Please design the housing for the lowest two joints of a small robot arm. Everything above hangs from it.

Datum: the point where the two joint axes cross at right angles. Both joints are identical motor units with a 72 mm body behind an 86 mm flange. Each comes with twelve M3 screws on a 79 mm circle, which reach 6.2 mm past the flange's seat, and a 3 mm dowel on the same circle. One flange seats 18 mm out along the level axis, the other 138 mm down the vertical axis. The bodies end 43 mm behind their seats. Behind them an encoder, within 20 mm of the axis, reaches 53 mm, and a brake 8.5 mm across reaches 62 mm. The brake stands 32 mm off the axis: above the level one, and behind the vertical one.

A 94 mm cup of the next link turns 1 mm off the level seat. A fixed ring, 99 mm across, ends 157 mm below the datum. A 44 × 77 mm circuit board lies 55 mm behind the level seat, from 16 mm above the level axis to 61 mm below it, and must be reached from behind.

Peak joint torque is 54 N m, in any direction. Indoor use, with knocks. 150 a year.

Two bored seats at right angles in one hollow, rounded body call for a casting, and 150 a year suits sand moulds. I choose A356 with 4 mm walls.

Each motor sits in an 8 mm thick seat ring, bored to 72 H7. The ring gives the M3 screws their full 6.2 mm of thread, about twice their diameter. If 54 N m tilts a joint, the most loaded screw sees about 4 × 54/(12 × 0.079) = 228 N. Both seats are machined from 1.5 mm of stock, and a reamed hole beside each takes the dowel.

The level barrel is 94 mm across, to match the cup that turns against it. The vertical barrel is 98 mm, which leaves 4 mm of wall round the lower flange's recess, and 5.5 mm in the first 1.5 mm next to the seat. It ends at 156.5 mm, 0.5 mm clear of the fixed ring.

The back is cut open 28 mm behind the datum, so that the board can be fitted and wired. Three lugs, 6 mm thick, take a lid on M2 threads 4.8 mm deep, whose core holes run right through. A drilled dot by the level seam marks the joint's zero.

CAD program (CadQuery, mm):

```python
"""Shoulder shell. The origin is the point where the joint axes cross; z points down, and y toward the level seat."""

import math
import cadquery as cq

SLIP = 0.02
CASE_PIN_D = 3
STATOR_D = 60
SEAT = 23  # where the flange lies on the shell
CASE_SCREWS = (12, 3)  # count, thread
BODY_D = STATOR_D + 12
CASE_PCD = BODY_D + 7
FLANGE_D = BODY_D + 14

CAST_WALL = 4
STOCK = 1.5
PITCH_FACE = 18
RING_T = 8
LUG_D = 7
LUG_H = 6
J1_FACE = 161
ZERO_MARK, ZERO_MARK_IN = (2.5, 1.25), 3  # diameter and depth of the dots on both sides of a pitch joint's seam, and their distance from it
ROUND = 0.552  # fullness of a circle
SHOULDER_ROWS = ((0, 48, -60, -24, 8, 0.8, 0.72), (12, 48, -60, -24, 8, 0.8, 0.72), (56, 48, -60, -24, 8, 0.8, 0.66),
                 (67, 48, -59, -20, 16, 0.78, 0.62), (76, 49, -57, -12, 33, 0.72, 0.58), (86, 49, -53, -5, 45, 0.64, ROUND),
                 (100, 49, -49, 0, 49, ROUND, ROUND), (158, 49, -49, 0, 49, ROUND, ROUND))

RIM = -28
LID_END = 84
LID_CORNER = 14
LID_SCREWS = ((0, -41), (-41, 58), (41, 58))  # x, z
LID_SCREW_D, LID_SCREW_PITCH = 2, 0.4
MOUTH = SHOULDER_ROWS[-1][0] - STOCK
BARREL_R = SHOULDER_ROWS[0][1] - 1
BARREL_START = SHOULDER_ROWS[0][3]
ROLL_SEAT = J1_FACE - SEAT


def top(z):
    return cq.Plane(origin=(0, 0, z), xDir=(1, 0, 0), normal=(0, 0, 1))


def flank(y, side):
    """A face that looks along y; its y runs along z."""
    return cq.Plane(origin=(0, y, 0), xDir=(-side, 0, 0), normal=(0, side, 0))


def row_at(rows, z):
    """A link's section at z, on curves that pass through its rows and never overshoot them."""
    z = min(max(z, rows[0][0]), rows[-1][0])
    k = min(sum(row[0] <= z for row in rows), len(rows) - 1) - 1
    h = rows[k + 1][0] - rows[k][0]
    t = (z - rows[k][0]) / h

    def rate(j, i):
        return (rows[j + 1][i] - rows[j][i]) / (rows[j + 1][0] - rows[j][0]) if 0 <= j < len(rows) - 1 else 0

    def slope(j, i):
        p, q = rate(j - 1, i), rate(j, i)
        return 2 * p * q / (p + q) if p * q > 0 else 0

    return [(1 - t) ** 2 * ((1 + 2 * t) * rows[k][i] + t * h * slope(k, i)) + t * t * ((3 - 2 * t) * rows[k + 1][i] + (t - 1) * h * slope(k + 1, i))
            for i in range(1, 7)]


def half_section(rows, z, wall):
    """The poles of the two curves of one side of a link's section, a wall's thickness under its skin."""
    _, _, mid, _, k0, k1 = row_at(rows, z)
    near = [(row_at(rows, z + wall * math.sin(a)), wall * math.cos(a)) for a in map(math.radians, range(-80, 81, 5))]
    x = min(row[0] - inset for row, inset in near)
    y0, y1 = max(row[1] + inset for row, inset in near), min(row[3] - inset for row, inset in near)
    return [[(0, y0), (k0 * x, y0), (x, mid + k0 * (y0 - mid)), (x, mid)],
            [(x, mid), (x, mid + k1 * (y1 - mid)), (k1 * x, y1), (0, y1)]]


def section(rows, z, wall):
    curves = half_section(rows, z, wall)
    return cq.Wire.assembleEdges([cq.Edge.makeBezier([cq.Vector(side * x, y, z) for x, y in curve])
                                  for side in (1, -1) for curve in curves])


def limb(rows, wall=0):
    """A link's skin, or the room a wall under it: a loft through its rows, rounded about the pitch axis at its start."""
    z0, z1, steps = rows[0][0], rows[-1][0], 4 * len(rows)
    heights = [z0 + (z1 - z0) * k / steps for k in range(steps + 1)]
    link = cq.Workplane(obj=cq.Solid.makeLoft([section(rows, z, wall) for z in heights], False))
    back, front = half_section(rows, z0, wall)
    end = cq.Workplane(top(z0)).bezier(back).bezier(front).close().revolve(180, (0, 0, 0), (0, 1, 0))
    return link.union(end)


def barrel(d, y0, y1):
    """A cylinder on the pitch axis."""
    return cq.Workplane(flank(y0, 1)).circle(d / 2).extrude(y1 - y0).rotate((0, 0, 0), (0, 1, 0), 20)


def casing_window():
    """What the lid takes of a shell's skin."""
    return (
        cq.Workplane("XY", origin=(0, RIM - 44, -BARREL_R - 10))
        .box(2 * (BARREL_R + 8), 44, LID_END + BARREL_R + 10, centered=(True, False, False))
        .edges(">Y and >Z").fillet(LID_CORNER)
    )


def casing_skin():
    return limb(SHOULDER_ROWS).union(barrel(2 * BARREL_R, BARREL_START, PITCH_FACE + STOCK))


def lugs():
    """A lug under each lid screw; it reaches out to the nearest wall."""
    (x0, z0), *sides = LID_SCREWS
    return (
        cq.Workplane(flank(RIM + LUG_H, -1))
        .pushPoints([(x0, z0 - LUG_D / 2)]).slot2D(2 * LUG_D, LUG_D, 90)
        .pushPoints([(x + math.copysign(LUG_D / 2, x), z) for x, z in sides]).slot2D(2 * LUG_D, LUG_D)
        .extrude(2 * LUG_H)
    )


def casing_room():
    """The inside as cast: a seat ring for each module and the lid's lugs stand in it."""
    small = BODY_D / 2 - STOCK
    ring = (
        cq.Workplane("XZ")
        .polyline([(small, ROLL_SEAT - RING_T), (FLANGE_D / 2 - 1, ROLL_SEAT - RING_T), (FLANGE_D / 2 + 5, ROLL_SEAT - RING_T - 6),
                   (FLANGE_D / 2 + 5, ROLL_SEAT + STOCK), (small, ROLL_SEAT + STOCK)])
        .close()
        .revolve(360, (0, 0, 0), (0, 1, 0))
    )
    return (
        limb(SHOULDER_ROWS, CAST_WALL)
        .union(barrel(2 * (BARREL_R - CAST_WALL), BARREL_START, PITCH_FACE - RING_T))
        .union(barrel(2 * small, 0, PITCH_FACE + STOCK))
        .cut(ring)
        .cut(lugs())
    )


def module_seat(shell, face):
    """Cuts an H7 bore with its lead-in, and the holes for the case screws and the dowel around it."""
    count, thread = CASE_SCREWS
    pin = math.radians(180 - 360 / count)
    lead_in = cq.Solid.makeCone(BODY_D / 2, BODY_D / 2 + 0.5, 0.5, face.origin - face.zDir * 0.5, face.zDir)
    seat = cq.Workplane(face)
    return (
        shell
        .cut(seat.circle(BODY_D / 2).extrude(-(RING_T + 1)))
        .cut(cq.Workplane(obj=lead_in))
        .cut(cq.Workplane(face).polarArray(CASE_PCD / 2, 180 / count, 360, count).circle(thread / 2).extrude(-RING_T))
        .cut(cq.Workplane(face)
             .pushPoints([(CASE_PCD / 2 * math.cos(pin), CASE_PCD / 2 * math.sin(pin))])
             .circle((CASE_PIN_D + SLIP) / 2).extrude(-RING_T))
    )


def lid_holes(d, depth):
    return cq.Workplane(flank(RIM, -1)).pushPoints(LID_SCREWS).circle(d / 2).extrude(-depth)


def zero_mark():
    """The dots on shell and link stand side by side when their joint is at zero."""
    d, depth = ZERO_MARK
    return (
        cq.Workplane("XY", origin=(-BARREL_R, PITCH_FACE - ZERO_MARK_IN, 0))
        .polyline([(0, 0), (0, d / 2), (depth - 0.3 * d, d / 2), (depth, 0)])
        .close()
        .revolve(360, (0, 0, 0), (1, 0, 0))
    )


def make_casing():
    shell = (
        casing_skin()
        .cut(casing_room())
        .cut(casing_window())
        .cut(cq.Workplane(top(MOUTH)).circle(1.5 * BARREL_R).extrude(2 * STOCK))
        .cut(cq.Workplane(top(ROLL_SEAT)).circle((FLANGE_D + 1) / 2).extrude(MOUTH - ROLL_SEAT))
    )
    shell = module_seat(shell, top(ROLL_SEAT))
    shell = shell.cut(cq.Workplane(flank(PITCH_FACE, 1)).circle(BARREL_R + 0.5).extrude(2 * STOCK))
    shell = module_seat(shell, flank(PITCH_FACE, 1))
    thread_l = LUG_H - 1.2
    return (
        shell
        .cut(lid_holes(LID_SCREW_D, thread_l))
        .cut(lid_holes(LID_SCREW_D - LID_SCREW_PITCH, thread_l + 3 * LID_SCREW_PITCH))
        .cut(zero_mark())
    )


result = make_casing()
```
